Where the leads leave an android's neck, a tug from outside must not reach the plugs inside. Design the soft piece that grips them.

- It lies in a round bore of 25 mm, between a screwed collar and the end of a hollow shaft. With the collar tight, the gap is 3.3 mm.
- Collar and shaft are both open to 20 mm in the middle, and all leads pass there.
- Leads: two of 4 mm, one of 4.5 mm, one of 3.5 mm and four of 3.2 mm.
- The leads carry plugs of up to 16 × 8.5 mm, so they can't be threaded through anything that fits them closely.
- Each lead is gripped on its own, so that one can be changed without the others slipping out of place.
- Indoors, still air, no oil.
- 30 a year.

A disc of EPDM, 25 mm across and 4 mm thick, fills the bore and is squeezed by 0.7 mm when the collar closes. The rubber can only go inward, onto the leads.

Each lead has its own hole, 0.4 mm smaller than itself, so it is held even before the squeeze. The eight holes stand on a 14 mm circle, 45° apart. There the thickest lead's outer edge is 9.25 mm from the centre, inside the 10 mm opening, and at least 1.5 mm of rubber is left between neighbours.

As the plugs can't pass, every hole has a slit of 0.6 mm out to the rim. The disc is bent open, the lead is laid in sideways, and the bore closes the slits again.

With straight walls all through, the piece is laser-cut from sheet. A mould would cost more than years of cut discs, and a different set of leads needs only a new drawing.

The model, in CadQuery:

```python
"""Lead bush. Each hole is slit to the rim, so that the leads are laid in with their plugs on."""

import math
import cadquery as cq

BUSH_THICK, LEAD_CIRCLE, LEAD_GRIP = 4, 14, 0.4  # a rubber bush grips each lead in a hole of its own, that much under its size
SHAFT_D = 25


def sind(angle):
    return math.sin(math.radians(angle))


def cosd(angle):
    return math.cos(math.radians(angle))


def ring_of(circle, angles):
    return [(circle / 2 * cosd(a), circle / 2 * sind(a)) for a in angles]


def even(first, last, count):
    return [first + (last - first) * k / count for k in range(count + 1)]


POWER_LEAD = 3.2
NECK_LEADS = {"right camera": 4, "left camera": 4, "controller": 4.5, "bus": 3.5, **dict.fromkeys(("7.4 V black", "7.4 V red", "12 V black", "12 V red"), POWER_LEAD)}
IN_BORE = dict(zip(NECK_LEADS, ring_of(LEAD_CIRCLE, even(22.5, 337.5, 7))))  # from the neck's axis, in the head's x and z; the disc is drawn in x and y, with y = -z
SLIT = 0.6

part = cq.Workplane("XY").circle(SHAFT_D / 2).extrude(BUSH_THICK)
for name, (x, z) in IN_BORE.items():
    part = part.pushPoints([(x, -z)]).circle((NECK_LEADS[name] - LEAD_GRIP) / 2).cutThruAll()

# the slits run from the middle of each hole out past the rim
result = (
    part.polarArray(0.75 * LEAD_CIRCLE, 22.5, 360, len(IN_BORE))
    .rect(LEAD_CIRCLE / 2, SLIT)
    .cutThruAll()
)
```
